If the limit switch of a tensile testing machine fails, its carriage must land on two rubber buffers before anything else touches, and each buffer needs a rigid support inside the column. From the ball screw's axis at the bed's top face, the buffers stand at x ±30, 31 mm to the rear, and must meet the carriage 267 mm up; each is 20 mm across and 8 mm thick with an M6 × 10 stud, and an M8 × 35 screw comes up through the 19.5 mm bed. The stalled drive can press with an estimated 14 kN, shared by both, the ball nut's 62 mm flange comes down beside them, and 600 supports a year are used in dry indoor air.

Each support takes half of 14 kN, so 7 kN in plain compression. A straight round bar does that, and free-cutting steel makes it a short job on the lathe: saw, face, drill and tap both ends, then zinc plate.

The length is 267 - 8 = 259 mm. The diameter is 20 mm, as wide as the buffer it backs. It also leaves 2.1 mm beside the ball nut's flange; a 25 mm bar would touch it.

The weakest section is at the M8 thread: 7000 N / (314 - 50) mm² = 27 MPa. Taken as a free-standing rod held only at its foot, it buckles at π² × 210 000 × 7854 / (4 × 259²) = 61 kN, well above the load.

The M8 thread is 18 mm deep for the 15.5 mm of screw that passes the bed. The M6 thread is 13 mm deep for the 10 mm stud.

The model, in CadQuery:

```python
"""Stop post. The origin is on its own axis, at the foot that stands on the bed; DECK_Z, BED_TOP and CARRIAGE_Z are heights above the bench."""

import cadquery as cq

DECK_Z = 202
STROKE, OVERRUN = (-72, 550), 6
TRAVEL = (STROKE[0] - OVERRUN, STROKE[1] + OVERRUN)
DECK_T = 2
BED_TOP = DECK_Z - DECK_T
BUFFER_T = 8
STOP_POST_D = 20
CARRIAGE_Z = 545
STOP_POST_H = CARRIAGE_Z + TRAVEL[0] - BUFFER_T - BED_TOP
PITCH = {2: 0.4, 3: 0.5, 4: 0.7, 5: 0.8, 6: 1, 8: 1.25, 10: 1.5, 12: 1.75}  # ISO 261
TAPPED = {3: 8, 4: 11, 5: 9, 6: 13, 8: 18, 10: 23}  # usual depth of a blind thread


def tap(part, face, thread, depth=None):
    """Blind threads, with the core hole three pitches deeper."""
    depth = depth or TAPPED[thread]
    return (
        part.faces(face).workplane()
        .hole(thread - PITCH[thread], depth + 3 * PITCH[thread])
        .faces(face).workplane()
        .hole(thread, depth)
    )


post = (
    cq.Workplane("XY")
    .circle(STOP_POST_D / 2)
    .extrude(STOP_POST_H)
    .faces("<Z or >Z")
    .edges()
    .chamfer(0.5)
)
post = tap(post, ">Z", 6)
post = tap(post, "<Z", 8)

result = post
```
